This cover closes the electronics opening of a robot base and carries two circuit boards on its inner side. The opening is 104 x 188 mm in a flat machined face that slopes 22°. Measured from its centre, six M6 threads lie at ±65 mm across and at 0 and ±108 mm along. A 1.5 mm rubber gasket goes between. The boards, 84 x 64 and 84 x 100 mm, stand end to end, 8 mm apart, on eight M3 posts, 10 mm high. Dust and wash water must stay out, to IP67. We build 400 bases a year.

Every hole through the cover is a possible leak, so the eight board posts are to be stud-welded on the inside. That settles the material: S235 plate, which takes the studs and is painted after welding.

The blank is laser-cut to 150 x 236 mm with 8 mm corners. It overlaps the opening by 23 mm at the sides and 24 mm at the ends. The only holes are six of 6.6 mm for the M6 screws. They lie outside the sealing line, with at least 9 mm of gasket between each hole and the opening.

The screws are up to 130 mm apart, and over that span a flat 3 mm sheet is too weak to press the gasket. To squeeze the rubber by a fifth, 0.3 mm, takes about 1 MPa, or 24 N on each millimetre of the end rim. The screws stand only 10 mm from the cover's side edges, so I count a strip as wide as that rim as free to tilt at them. Under this load it would bow nearly 8 mm if 3 mm thick, and still 0.4 mm if 8 mm thick, so the rubber would not be pressed midway. The cover is therefore 12 mm thick. The strip then bows 5 x 24 x 130^4 / (384 x 210,000 x 3456) = 0.12 mm, which leaves 0.18 mm of squeeze midway between the screws. The rubber still presses there with about 0.6 MPa, against 0.01 MPa from the metre of water that IP67 stands for, and the cover needs no folded rim. It weighs 3.3 kg. The screws are M6 x 20 and reach 6.8 mm into their threads. The boards together take 84 x 172 mm, so they pass through the opening with the cover, and both come out for service in one move.

The model, in OpenSCAD, lacks the eight board posts:

```openscad
// Service cover.

$fn = 96;

CLEAR_6 = 6.6;
NOSE_COVER_T = 12;  // presses the gasket midway between screws 130 apart

NOSE_COVER = [150, 236];
NOSE_SCREWS = [for (x = [-65, 65], y = [-108, 0, 108]) [x, y]];

module disc(d, at = [0, 0]) {
    translate(at) circle(d = d);
}

module panel(size, r) {
    offset(r) square([size[0] - 2 * r, size[1] - 2 * r], center = true);
}

module service_cover_blank() {
    difference() {
        panel(NOSE_COVER, 8);
        for (spot = NOSE_SCREWS) disc(CLEAR_6, spot);
    }
}

thickness = NOSE_COVER_T;

linear_extrude(thickness) service_cover_blank();
```
